Nine finger and thumb joints of a prosthetic hand turn on this pin, so 360 a year are needed. It sits in two cheeks, bored 3.0 mm with a 9 mm gap between them and 13.7 to 15.5 mm wide over all, and carries a tongue of two leaves, each 2.1 mm wide, bored 3.1 mm and 4.2 mm apart. A knock on a finger loads the tongue with up to 270 N; the pin must not wander as the joint swings through 90°, sweat reaches it, and a clinic must be able to take it out with hand tools from the one side that it can reach.

One length for nine joints means the narrowest one decides. That is the thumb's, 13.7 mm along the pin, where the smooth end of a 14 mm pin would stand out by about 0.3 mm. So the pin is 13.5 mm long: with its knurled end flush, the smooth one lies about 0.2 mm inside the thumb's cheek, and still reaches 2 mm into it.

The pin is turned from stainless steel 303 to 2.96 mm, an easy fit in the cheeks and a free one in the tongue. At 270 N each side carries 135 N, which is up to 28 MPa in shear, at the end that is hollowed by a thread. Over the 2.6 mm between the middles of leaf and cheek it gives about 145 MPa in bending.

Only one end is knurled, over 2.3 mm. Its ridges bite into one cheek, which on that side is at least 2.5 mm thick, and the rest of the pin stays smooth for the tongue. Both ends are bevelled by 0.3 mm to start the pin in its bores.

To get it out, the knurled end has an M1.6 thread, 3.5 mm deep. A screw in it draws the pin out the way it came.

The part in build123d (millimetres):

```python
"""Joint pin."""

from build123d import *

PIN_D, PIN_L, PIN_EDGE, KNURL_D, KNURL_L = 2.96, 13.5, 0.3, 3.015, 2.3  # the ridges of the knurl rise above this and bite into one cheek
PIN_OUT = 7  # from the middle of the joint to the knurled end; the smooth end is 0.5 nearer, to stay inside the thumb's cheek
PULL_THREAD, PULL_L, PULL_DRILL, PULL_DEEP = 1.6, 3.5, 1.25, 4.6  # a screw in the knurled end draws the pin out the way it came


def knurled_pin(length):
    with BuildPart() as part:
        Cylinder(PIN_D / 2, length)
        with Locations((0, 0, (length - KNURL_L) / 2)):
            Cylinder(KNURL_D / 2, KNURL_L)
        for end in (0, -1):
            chamfer(part.edges().filter_by(GeomType.CIRCLE).sort_by(Axis.Z)[end], PIN_EDGE)
    return part.part


with BuildPart() as part:
    add(Pos(0, 0, PIN_OUT - PIN_L / 2) * knurled_pin(PIN_L))
    with Locations((0, 0, PIN_OUT)):
        CounterBoreHole(PULL_DRILL / 2, PULL_THREAD / 2, PULL_L, PULL_DEEP)

result = part.part
```
